- Needed: 300 a year, one for the swing axis of each palletizing robot.
- It carries the motor's torque down to a large gear below. All distances run from the motor's flange face, along its shaft.
- Motor shaft: 35 mm, ending at 55 mm, with a key 10 mm wide that stands 3 mm proud from 10 to 47 mm, and an M8 thread in its end.
- Large gear: module 2.5, 94 teeth, 20° pressure angle, teeth from 139 to 164 mm. Its axis is 145 mm from the motor's.
- A sealed ball bearing, 55 × 80 × 13 mm, steadies the pinion from 103 to 116 mm.
- Pinion and bearing leave with the motor, upward through an 80 mm bore.
- A fixed face lies at 170 mm.
- Peak torque 62 N m both ways, at up to 2,810 rpm, in grease.

A centre distance of 145 mm at module 2.5 makes 116 teeth in all, so the pinion has 22. The force on a tooth is 62 / 0.0275 = 2.25 kN, about 110 MPa at its root over the 25 mm mesh. I turn and hob it from 16MnCr5, then case-harden it against wear.

The teeth run from 137 to 166 mm, 2 mm past the mesh at each end, and the lower end is coned so that it finds the mesh when the motor is lowered. They are 60 mm across the tips and pass the 80 mm bore. Above them a 48 mm neck, just under the root diameter, lets the hob run out.

The bearing is pressed on a ground 55 mm seat against a 60 mm collar. The 35 mm bore has a keyway. The bore closes at 55 mm, and a keyway that stopped blind at 49 mm would leave a slotting tool no room to run out. So it ends in a groove 44 mm across, from 49 to 55 mm, which clears its corners at 42.8 mm across. That leaves a 5 mm wall. A long M8 screw sits in a 16 mm counterbore, reached through the toothed end, and pulls the pinion onto the shaft.

The model, in CadQuery:

```python
"""Pinion. z runs from the motor's flange face along its shaft, which points down in the robot."""

import math
import cadquery as cq


def polar(r, angle):
    return (r * math.cos(math.radians(angle)), r * math.sin(math.radians(angle)))


PRESS = 0.02
CLEAR = {3: 3.4, 4: 4.5, 5: 5.5, 6: 6.6, 8: 9, 10: 11, 12: 13.5, 16: 17.5, 20: 22}

MOTOR_SHAFT_D, MOTOR_SHAFT = 35, 55
MOTOR_KEY = (10, 3)  # width, and height above the shaft
GEAR_MODULE = 2.5
PINION_TEETH = 22
BACKLASH = 0.08
GEAR_FACE = (6, 31)  # ends of the large gear's teeth, above the fixed face
PINION_BEARING = (55, 80, 13)  # ball bearing 61911-2RS
TURRET_SEAT = 330  # height of the fixed face in the robot
MOTOR_1_SEAT = 500  # height of the motor's flange face


def turned(profile):
    """A body of revolution about z through the points (radius, z)."""
    return cq.Workplane("XZ").polyline(profile).close().revolve(360, (0, 0, 0), (0, 1, 0))


def stepped(outside, inside):
    """The profile of steps (diameter, from z, to z), each list from the bottom up; a gap between two steps is a cone."""
    bore = [(d / 2, z) for d, *ends in inside for z in ends]
    return [(d / 2, z) for d, *ends in outside for z in ends] + bore[::-1]


PINION_SHANK, PINION_COLLAR, PINION_NECK = (14, 103), (116, 119), 48  # from the motor's flange; its bearing sits between the two
PINION_D, PINION_JOURNAL = GEAR_MODULE * (PINION_TEETH + 2), PINION_BEARING[0] + PRESS / 2
PINION_FACE = (MOTOR_1_SEAT - TURRET_SEAT - GEAR_FACE[1] - 2, MOTOR_1_SEAT - TURRET_SEAT - GEAR_FACE[0] + 2)
GEAR_GRIP = {8: 40, 5: 20}  # under the head of the screw in a motor's shaft
KEYWAY_GROOVE = (44, MOTOR_SHAFT - 6, MOTOR_SHAFT)  # diameter and ends; the tool that slots the keyway runs out in it
PINION = stepped(
    [
        (PINION_BEARING[0] - 1, PINION_SHANK[0], PINION_SHANK[1] - 2),
        (PINION_JOURNAL, PINION_SHANK[1], PINION_COLLAR[0]),
        (PINION_D, *PINION_COLLAR),
        (PINION_NECK, PINION_COLLAR[1], PINION_FACE[0]),
        (PINION_D, PINION_FACE[0], PINION_FACE[1] - 2),
        (PINION_D - 8, PINION_FACE[1]),  # the teeth's ends find the mesh
    ],
    [
        (MOTOR_SHAFT_D, PINION_SHANK[0], KEYWAY_GROOVE[1]),
        KEYWAY_GROOVE,
        (CLEAR[8], MOTOR_SHAFT, MOTOR_SHAFT + GEAR_GRIP[8]),
        (16, MOTOR_SHAFT + GEAR_GRIP[8], PINION_FACE[1]),
    ],
)


def gear_outline(teeth, beyond=0):
    """Involute teeth of 20 degrees, the first on +x."""
    pitch = GEAR_MODULE * teeth / 2
    base, root, tip = pitch * math.cos(math.radians(20)), pitch - 1.25 * GEAR_MODULE, pitch + GEAR_MODULE + beyond

    def involute(r):
        return math.tan(math.acos(base / r)) - math.acos(base / r)

    radii = [base + (tip - base) * k / 4 for k in range(5)]
    flank = [(r, math.degrees((math.pi * GEAR_MODULE / 2 - BACKLASH) / (2 * pitch) + involute(pitch) - involute(r))) for r in radii]
    foot, step = flank[0][1], 360 / teeth
    wire = cq.Workplane("XY").moveTo(*polar(base, -foot))
    for k in range(teeth):
        middle = 360 * k / teeth
        rise, fall = [polar(r, middle - a) for r, a in flank], [polar(r, middle + a) for r, a in flank[::-1]]
        wire = (
            wire.spline(rise[1:], includeCurrent=True)
            .lineTo(*fall[0])
            .spline(fall[1:], includeCurrent=True)
            .lineTo(*polar(root, middle + foot))
            .lineTo(*polar(root, middle + step - foot))
            .lineTo(*polar(base, middle + step - foot))
        )
    return wire.close()


gear = gear_outline(PINION_TEETH, 0.5).extrude(40).translate((0, 0, PINION_FACE[0]))
gaps = (
    cq.Workplane("XY", origin=(0, 0, PINION_FACE[0]))
    .circle(80 / 2)
    .extrude(PINION_FACE[1] - PINION_FACE[0])
    .cut(gear)
)
keyway = cq.Workplane("XY").box(
    MOTOR_SHAFT_D / 2 + MOTOR_KEY[1] + 0.3, MOTOR_KEY[0], KEYWAY_GROOVE[1] + 3, centered=(False, True, False)
)

pinion = turned(PINION).faces("<Z").edges().chamfer(0.5).cut(gaps).cut(keyway)

result = pinion
```
